Hold a robot's front window against its seal from inside.
- Datum: the centre of the pane's back face.
- Pane: acrylic, 210 mm wide, 198 mm high, 3 mm thick. In front of it lies a foam gasket, 6 mm wide and 1.5 mm thick, to be squeezed to 1 mm; it then pushes with about 10 kPa.
- Six M3 threaded seats are level with the pane's back face when the gasket is squeezed: 55 mm each side at 106 mm above and below, and 112 mm each side at mid-height.
- A rim round the pane stays 0.5 mm below that level.
- A depth camera looks through: keep 190 × 180 mm clear.
- The surrounding cover's inside is 127 mm each side. The part goes in from behind, past the cover's rear flange, which leaves 122.4 mm each side.
- Two round screw wells of the cover, 16 mm in diameter, run past the pane from front to back, 82 mm each side and 112 mm above.
- Dry side of the seal; 20 a year.

Acrylic cracks at holes and point loads, so a frame presses the pane all round and the screws pass outside it. As the seats are level with the pane's back, the frame can be flat: 1.9 mm 5052-H32, laser-cut, with no bends.

The frame is 210 × 204 mm outside with an opening of 194 × 184 mm. It laps the pane by 8 mm at the sides and 7 mm above and below, which backs the whole 6 mm gasket and keeps the camera's view. Six ears of 18 × 12 mm reach out to the seats, to 121 mm at the sides, with 3.4 mm holes for M3. The side ears pass the cover's flange with 1.4 mm to spare each side, and the frame's top edge stays 2 mm below the screw wells.

The gasket's area is about 4,750 mm², so at 10 kPa it pushes with 48 N, or 8 N a screw. The seats stop the frame, so nobody can overtighten it onto the acrylic.

The part in build123d (millimetres):

```python
"""Window clamp."""

from build123d import *

LEFT, RIGHT = 1, -1
SIDES = (LEFT, RIGHT)
CLEAR = {3: 3.4, 4: 4.5, 5: 5.5, 6: 6.6}  # clearance holes
PANE_LAP = 6
GLASS_HALF = 100
GLASS_Z0 = 322
GLASS_Z1 = 508
GLASS_SIZE = (2 * (GLASS_HALF - 1 + PANE_LAP), GLASS_Z1 - GLASS_Z0 + 2 * PANE_LAP)
GLASS_Z = (GLASS_Z0 + GLASS_Z1) / 2
CLAMP_SCREWS = [(side * y, z) for y, z in ((55, GLASS_Z0 - 13), (112, GLASS_Z), (55, GLASS_Z1 + 13)) for side in SIDES]
SHEET_T = 1.9
CUT = Mode.SUBTRACT

screws = [(y, z - GLASS_Z) for y, z in CLAMP_SCREWS]
with BuildPart() as clamp:
    with BuildSketch():
        RectangleRounded(GLASS_SIZE[0], GLASS_SIZE[1] + 6, 6)
        with Locations(screws):
            RectangleRounded(18, 12, 2)
            Circle(CLEAR[3] / 2, mode=CUT)
        RectangleRounded(GLASS_SIZE[0] - 16, GLASS_SIZE[1] - 14, 6, mode=CUT)
    extrude(amount=SHEET_T)

result = clamp.part
```
